- Keeps rain and wash water out of an electronics bay on a spraying drone, between a flat deck and a lift-off plastic cover.
- Datum: aircraft centre, y toward the nose, z = 0 on the deck.
- The cover's outer skin, drawn out to sharp edges, passes, at z = 8, through (157, 208), (157, 245), (219, 350), (208, 414), (137, 413), (34, 486.5) and their mirror points. Its outward corners are rounded to 12 mm and its inward ones to 2 mm, and above z = 3 it rounds over into the roof, except at the back, y = 208, where it runs on up. It is 2.1 mm thick and widens downwards by 3° a side. It is notched over two rails, from x = ±126 to ±178 and up to y = 215; its lower edge there stops at z = 0.5.
- The deck's edge lies 4 mm inside that outline.
- Bolt heads, 8.5 mm across, stand on the deck at (±146, 222), (±146, 300) and (±100, 223.5).
- The cover comes straight down and is removed for service, so the seal must stay on the deck.
- 400 a year.

At deck level the cover's inner face lies about 1.7 mm inside the given outline, and the deck stops at 4 mm. That leaves a gap of some 2.3 mm all round to close.

A soft flat ring does it: 3 mm closed-cell foam, which doesn't soak up water, cut on a steel-rule die and glued to the deck. Its outer edge lies 0.5 mm inside the outline. It overhangs the deck by 3.5 mm and meets the skin with about 1.2 mm of squeeze. Because the skin narrows upwards, the cover wedges onto the foam as it comes down. Over the rails its edge stops 0.5 mm above the deck and can't wedge: as drawn, it lands on the outer 1.2 mm of the foam and pushes it down, which may leak at the notch's ends. The cover must get a 1.5 mm bevel inside that edge. The bevel starts 0.2 mm inside the outline, clear of the foam's edge at 0.5 mm, and leads the foam in, so that its upper 1 mm takes the full squeeze.

The band is 8 mm wide, so 4.5 mm of it rests on the deck for the glue. It is one closed ring, without a joint to leak. Only the bolt heads at (±146, 222) reach it. A 10 mm round notch clears each and leaves 5.5 mm of unbroken foam outside.

CAD program (CadQuery, mm):

```python
"""Canopy gasket."""

import cadquery as cq

BOTH = (1, -1)
LEG_X, LEG_Y, SOCKET_PITCH = 146, 200, 22
RAIL_BOLTS = (LEG_Y - SOCKET_PITCH, LEG_Y + SOCKET_PITCH, 300)
CANOPY = [(157, 208), (157, 245), (219, 350), (208, 414), (137, 413), (34, 486.5)]
CANOPY_R = 7
CANOPY_EDGE = 5
GASKET_T = 3
GASKET_W = 8
GASKET_INSET = 0.5
GASKET_NOTCH = 10


def hub_plate(inset, radius):
    return (
        cq.Workplane("XY")
        .polyline(CANOPY + [(-x, y) for x, y in reversed(CANOPY)])
        .close()
        .offset2D(-inset, "intersection")
        .extrude(GASKET_T)
        .edges("|Z")
        .fillet(radius)
    )


notches = (
    cq.Workplane("XY")
    .pushPoints([(s * LEG_X, RAIL_BOLTS[1]) for s in BOTH])
    .circle(GASKET_NOTCH / 2)
    .extrude(GASKET_T)
)

gasket = (
    hub_plate(GASKET_INSET, CANOPY_R + CANOPY_EDGE - GASKET_INSET)
    .cut(hub_plate(GASKET_INSET + GASKET_W, CANOPY_R))
    .cut(notches)
)

result = gasket
```
